A disc brake's caliper has to stand on top of a manipulator's forearm, and this piece carries it. The datum is the elbow's axis, with x along the forearm.

The forearm is a steel box tube, 57 mm wide, with rounded corners that leave 38 mm of flat on top. The caliper's base plate is 12.7 mm thick and must seat 28.6 mm above that flat. It has four 9 mm holes at x = 164.5 and 200.5, 16 mm to each side of the centre line. It is fitted from above with M8 × 25 screws and comes off for new linings.

Braking drags the caliper sideways with 840 N. For the knock at the end stop allow 7.5 kN sideways, 112 mm above the base plate's seat. One is needed per machine, so 50 a year.

Height and four threads are all that this piece has to provide, so it is a plain length of flat bar, sawn to 64 mm. The section is 50.8 × 28.6 mm, which gives the seat's height without milling. S355 welds to the forearm. The block overhangs the tube's flat by 6 mm on each side, so the welds fill the grooves over the rounded corners.

The four M8 holes are drilled and tapped after welding, so that heat cannot shift them. They are 18 mm deep. The screws reach 12.3 mm into them, and 10.6 mm of solid steel stays between the holes and the tube.

The end stop's knock tips the caliper with 7.5 × 0.112 = 0.84 kN·m. Tipping about the block's edge, that pulls each of the two far screws with about 10 kN, which an M8 screw of class 8.8 can take.

The model, in CadQuery:

```python
"""Elbow brake block, drawn upside down: z = 0 is the caliper's seat, and z runs down to the forearm.
x = 0 lies 92.5 mm along the forearm from the elbow's axis."""

import cadquery as cq

TAP_DEEP = 18
BLOCK_FROM = 58
BLOCK_TO = 122
BLOCK_W = 50.8
ELBOW_BLOCK_T = 28.575
BLOCK_SCREWS = [(x, y) for x in (72, 108) for y in (-16, 16)]
thickness = ELBOW_BLOCK_T

block = (
    cq.Workplane("XY")
    .center((BLOCK_FROM + BLOCK_TO) / 2, 0)
    .rect(BLOCK_TO - BLOCK_FROM, BLOCK_W)
    .extrude(thickness)
)
screws = cq.Workplane("XY").pushPoints(BLOCK_SCREWS).circle(8 / 2).extrude(TAP_DEEP)  # M8

result = block.cut(screws)
```
